On our twin-boom aircraft the right fin leans 15° inward and meets a level stabiliser at its top. The corner between them must be smooth outside, stay on the fin, and let the stabiliser come off with one screw.

Both have the same symmetric section: 215 chord, 12% thick, 0.8 mm skins. Positions are aft of the leading edge, on the mid-plane.
- The mid-planes cross 11.1 mm beyond each end face.
- Fin: carbon tube, 12 outside, at 55. Its rear spar starts at 156.
- Stabiliser: tube with a 10 bore at 55, M4 nut at 84, a 6.3 hole 9 deep at 112.
- An 8 mm cable plug passes from one to the other at 135.
- Moving surfaces hinge at 168.

The stabiliser puts 25 N on this corner, up or down. One hand only; 100 a year.

From fin to stabiliser the section turns through 75°, and the 11.1 mm to each face gives a bend of 14.5 mm radius at the mid-plane. The section is 13.1 mm thick each side, so the inner surface still has about 1.4 mm of radius.

Such a swept, hollow shape with pegs at one end and a spigot at the other suits powder printing in PA12: no tool and no supports inside.

The section runs round the bend with walls of about 2.6 mm and solid webs at the tube, screw and peg. The rear pocket is left open right through for the cable plug.

On the fin side an 8 mm spigot is bonded inside the skins, with a 12.2 bore for the tube. Toward the stabiliser, a 9.6 mm peg 25 long enters its tube and a 6 mm peg stops it turning. The M4 screw only draws the joint together; its head sits in an 8.2 mm recess.

The part in FreeCAD (millimetres):

```python
"""Right tail corner."""

import math
import FreeCAD as App
import Part
from FreeCAD import Vector

SKIN = 0.8
BOND = 0.12
LINING = SKIN + BOND
PAD = 9
FIT = 0.1  # play of a bonded slot or hole, each side
REAR_SPAR_W = 8
LIP = 0.2
SPAR_GAP = 4
TAIL_CHORD = 215
TAIL_THICKNESS = 0.12
TAIL_HINGE_X = 168
FIN_LEAN = 15
CORNER_R = 14.5
TAIL_SPAR_X = 55
TAIL_SPAR_D = 12
TAIL_SCREW_X = 84
TAIL_SCREW_SEAT = 19.5
TAIL_PEG_X = 112
TAIL_PEG_D = 6
CORNER_SPIGOT = 8


def curve(points):
    spline = Part.BSplineCurve()
    spline.interpolate(Points=points, Parameters=[float(k) for k in range(len(points))])
    return spline.toShape()


def closed(*runs):
    """A wire through smooth runs of points, joined by straight lines; a run of one point is a corner."""
    runs = [[Vector(x, 0, z) for x, z in run] for run in runs]
    edges = []
    for run, following in zip(runs, runs[1:] + runs[:1]):
        if len(run) > 1:
            edges.append(curve(run))
        if (run[-1] - following[0]).Length > 1e-6:
            edges.append(Part.LineSegment(run[-1], following[0]).toShape())
    return Part.Wire(edges)


def naca(s, thickness):
    return 5 * thickness * (0.2969 * math.sqrt(s) - 0.126 * s - 0.3516 * s**2 + 0.2843 * s**3 - 0.1036 * s**4)


def tail_foil(t, side):
    return TAIL_CHORD * t * t, side * (TAIL_CHORD * naca(t * t, TAIL_THICKNESS) + SKIN * t * t)


def inside(foil, t, side, inset):
    (x, z), (x1, z1) = foil(t, side), foil(t + 1e-5, side)
    step = math.hypot(x1 - x, z1 - z)
    return (x + side * inset * (z1 - z) / step, z - side * inset * (x1 - x) / step) if t else (x + inset, 0)


def foil_t(foil, x, side, inset):
    low, high = 0, 1
    for _ in range(30):
        low, high = ((low + high) / 2, high) if inside(foil, (low + high) / 2, side, inset)[0] < x else (low, (low + high) / 2)
    return low


def surface(foil, side, inset, to, count=24):
    """Points of one surface from the leading edge to x = to."""
    end = foil_t(foil, to, side, inset)
    return [inside(foil, end * k / count, side, inset) for k in range(count + 1)]


def foil_face(foil, inset, to):
    return Part.Face(closed(surface(foil, 1, inset, to)[::-1], surface(foil, -1, inset, to)))


CORNER_ANGLE = 90 - FIN_LEAN


def make_left_tail_corner():
    """Turns the section from the fin into the stabiliser. Origin at the stabiliser's left end."""
    bend = Vector(0, 0, -CORNER_R), Vector(1, 0, 0)
    over, under = surface(tail_foil, 1, 0, TAIL_HINGE_X + LIP), surface(tail_foil, -1, 0, TAIL_HINGE_X - SPAR_GAP)
    lip = over[-1][1] - 1.1
    section = Part.Face(closed(over[::-1], under, [(under[-1][0], lip)], [(over[-1][0], lip)]))

    core = foil_face(tail_foil, 2.6, TAIL_HINGE_X - SPAR_GAP - REAR_SPAR_W - 2)
    for x, w in ((TAIL_SPAR_X, TAIL_SPAR_D + 4), (TAIL_SCREW_X, 11), (TAIL_PEG_X, TAIL_PEG_D + 2)):
        core = core.cut(Part.makeBox(w, 2, 40, Vector(x - w / 2, -1, -20)))

    out = Vector(0, -CORNER_SPIGOT, 0)
    spigot = foil_face(tail_foil, LINING, TAIL_HINGE_X - SPAR_GAP - REAR_SPAR_W - FIT).extrude(out)
    corner = section.revolve(*bend, CORNER_ANGLE)
    corner = corner.fuse(spigot.rotated(*bend, CORNER_ANGLE)).removeSplitter()
    for pocket in core.Faces:
        corner = corner.cut(pocket.revolve(*bend, CORNER_ANGLE))
        corner = corner.cut(pocket.extrude(out).rotated(*bend, CORNER_ANGLE))

    hole = Part.makeCylinder(TAIL_SPAR_D / 2 + FIT, CORNER_SPIGOT + 2, Vector(TAIL_SPAR_X, -CORNER_SPIGOT, 0), Vector(0, 1, 0))
    corner = corner.cut(hole.rotated(*bend, CORNER_ANGLE))

    for x, d, length in ((TAIL_SPAR_X, TAIL_SPAR_D - 2.4, 25), (TAIL_PEG_X, TAIL_PEG_D, PAD)):  # pegs into the stabiliser
        peg = Part.makeCylinder(d / 2, length, Vector(x, 0, 0), Vector(0, 1, 0))
        peg = peg.makeChamfer(0.8, [e for e in peg.Edges if e.CenterOfMass.y > length - 0.01])
        corner = corner.fuse(peg)

    seat = Vector(TAIL_SCREW_X, -TAIL_SCREW_SEAT, 0)
    corner = corner.cut(Part.makeCylinder(2.25, TAIL_SCREW_SEAT + 1, seat, Vector(0, 1, 0)))
    corner = corner.cut(Part.makeCylinder(4.1, 10, seat, Vector(0, -1, 0)))
    return corner.removeSplitter()


piece = make_left_tail_corner()

result = piece.mirror(Vector(0, 0, 0), Vector(0, 1, 0))
Part.show(result)
```
